The gear motor of a bale wagon's floor is bolted to the inside of a 4 mm steel side plate, and its shaft drives a chain on the outside. The plate alone is too soft, so this part reinforces it. Datum: the gear shaft's axis on the plate's outer face.

- Gear motor: four M10 bolts on a 90 mm square, put in from outside with washers; 28 mm shaft.
- The motor must slide 10 mm up and 10 mm down to tighten the chain.
- Sprocket hub: 60 mm across; its inner end stands 10 mm off the plate.
- Load: a chain pull of up to 6.5 kN, 58 mm outside the plate.
- Fixed for good to the side plate, under a cover.
- 150 a year.

The chain's pull and its lever bend the side plate with 6.5 kN x 58 mm = 0.38 kN m, right where slots weaken it. A flat plate of 6 mm S235 welded on brings the thickness to 10 mm. Even if the two only bent side by side, they would be (4³ + 6³) / (6 x 4²) = 2.9 times as strong as the plate alone. The hub still has 4 mm of room.

At 180 x 200 mm the pad reaches well past the bolts and spreads the load into the sheet. Its corners are rounded to 15 mm.

All the openings are vertical slots with 20 mm of travel: four 11 mm wide for the bolts, and one 44 mm wide for the shaft. The laser cuts them together with the outline, so nothing is drilled. The pad is powder-coated with the frame.

The part in CadQuery (millimetres):

```python
"""Gear pad."""

import cadquery as cq

CLEAR = {5: 5.5, 6: 6.6, 8: 9, 10: 11, 12: 13.5, 14: 15.5, 16: 17.5, 24: 25}  # clearance holes
GEAR_BOLTS = 90
GEAR_SLIDE = 10
GEAR_PAD = (180, 200)
GEAR_PAD_T = 6


def gear_slots(pad):
    """The floor's gear motor slides up in these to tighten its chain."""
    return (
        pad.copyWorkplane(cq.Workplane("XY"))
        .slot2D(2 * GEAR_SLIDE + 44, 44, 90)
        .extrude(GEAR_PAD_T, combine="cut")
        .copyWorkplane(cq.Workplane("XY"))
        .rarray(GEAR_BOLTS, GEAR_BOLTS, 2, 2)
        .slot2D(2 * GEAR_SLIDE + CLEAR[10], CLEAR[10], 90)
        .extrude(GEAR_PAD_T, combine="cut")
    )


pad = (
    cq.Workplane("XY")
    .box(*GEAR_PAD, GEAR_PAD_T, centered=(True, True, False))
    .edges("|Z")
    .fillet(15)
)

result = gear_slots(pad)
```
